A 24 V transformer winding needs a carrier on top for its two output leads and a small fuse link.

Heights are from the coil's axis, sideways positions from its centreline. The taped coil is 42.4 mm wide, flat on top at 21.2 mm, with 9.9 mm corner radii. A flange in front and a divider behind stand 12.7 mm apart at the axis; their draft opens this to 13.1 mm at the coil's top. Leads with 2.8 mm jackets leave through open slots in the flange, at -0.8 and 6.5 mm. The slot floors are at 21.5 mm, and a cover closes them at 25.7 mm. Winding ends rise at the same flange, at -15.1 and 13 mm, and fold back to their joints.

The link, 2.8 mm in diameter and 7.1 mm long, lies crosswise with legs 15 mm apart. Either lead may be pulled outward with 44 N. Tape binds everything down. Expect 105 °C, and plan for 200,000 a year.

The leads must pass between 21.5 and 25.7 mm, so the deck's top is at 22.7 mm and the jackets end at 25.5 mm. The deck is 0.8 mm thick and gives the link a flat bed behind the leads.

At the front edge three pairs of teeth grip each lead. They are 2.2 mm apart on a 2.8 mm jacket, and short ribs back them on both sides. An outward pull pushes the saddle against the flange, so the joints carry none of it.

The saddle is 36 mm wide. Its two outer ribs reach down onto the coil's rounded shoulders, which stops it from sliding sideways. Two wells in the front corners, 5.5 mm wide and 9.5 mm deep, let the winding ends rise and fold back to their joints.

It is injection moulded in PA6-GF30 V0, which is stiffer when hot than unfilled nylon. The mould parts at the deck, without slides.

The model, in CadQuery:

```python
"""Secondary saddle. Carries the link, with a well for each joint to the winding; a pull on a lead bears on the flange"""

import cadquery as cq

DRAFT = 0.5
BORE, TUBE_WALL, TUBE_R, LEAD_IN = 22.6, 1, 1, 0.4
TUBE = BORE / 2 + TUBE_WALL
BOBBIN_L = 33
FLANGE_T = 1.1
NARROW_X = -0.8
WIDE_X = 6.5
BUILD = 8.7
SEC_W = 12.7
SEC_Y = -BOBBIN_L / 2 + FLANGE_T + SEC_W / 2
TAPE_T = 0.2
LEAD_D, GRIP_W = 2.8, 2.2
DECK_T, RIB_T, CELL = 0.8, 1, 4.4
TOOTH_T, TOOTH_PITCH, TEETH = 0.8, 1.8, 3
GRIP_L = (TEETH - 1) * TOOTH_PITCH + TOOTH_T
SEC_SADDLE_W, SEC_DECK_Z, WELL_W, WELL_L = 36, 22.7, 5.5, 9.5
SECONDARY = (SEC_Y, SEC_W, SEC_DECK_Z)


def coil(depth, length):
    side = 2 * (TUBE + depth)
    return cq.Workplane("XY").box(side, length, side).edges("|Y").fillet(TUBE_R + depth)


def saddle(section, deck, ribs, grips):
    """A deck on ribs that stand on the coil. Each lead is pressed between three pairs of teeth at its front edge."""
    y, width, z = section
    body = deck
    for height in LEAD_D, TUBE - z:
        body = body.union(
            cq.Workplane("XY", origin=(0, 0, z)).placeSketch(ribs).extrude(height, taper=DRAFT)
        )
    body = body.cut(coil(BUILD + TAPE_T, 2 * width).translate((0, y, 0)))

    inner, outer = GRIP_W / 2, CELL / 2
    for x in grips:
        for i in range(TEETH):
            for side in (-1, 1):
                tooth = (
                    cq.Workplane("XZ", origin=(x, y - width / 2 + i * TOOTH_PITCH, z))
                    .polyline(
                        [
                            (side * inner, 0),
                            (side * outer, 0),
                            (side * outer, LEAD_D),
                            (side * (inner + LEAD_IN), LEAD_D),
                            (side * inner, LEAD_D - LEAD_IN),
                        ]
                    )
                    .close()
                    .extrude(-TOOTH_T)
                )
                body = body.union(tooth)
    return body


front, grips = SEC_Y - SEC_W / 2, (NARROW_X, WIDE_X)
well_x = (SEC_SADDLE_W - 2 * RIB_T - WELL_W) / 2
wells = (
    cq.Workplane("XY", origin=(0, front, SEC_DECK_Z))
    .pushPoints([(-well_x, 0), (well_x, 0)])
    .box(WELL_W, 2 * WELL_L, 4 * DECK_T)
    .edges("|Z")
    .fillet(RIB_T / 2)
)
deck = (
    cq.Workplane("XY", origin=(0, SEC_Y, SEC_DECK_Z))
    .rect(SEC_SADDLE_W - RIB_T, SEC_W)
    .extrude(-DECK_T)
    .cut(wells)
)
rib_x = (SEC_SADDLE_W - RIB_T) / 2
ribs = (
    cq.Sketch()
    .push([(-rib_x, SEC_Y), (rib_x, SEC_Y)])
    .rect(RIB_T, SEC_W)
    .reset()
    .push([(x + side * CELL / 2, front + GRIP_L / 2) for x in grips for side in (-1, 1)])
    .rect(RIB_T, GRIP_L)
    .reset()
)

result = saddle(SECONDARY, deck, ribs, grips)
```
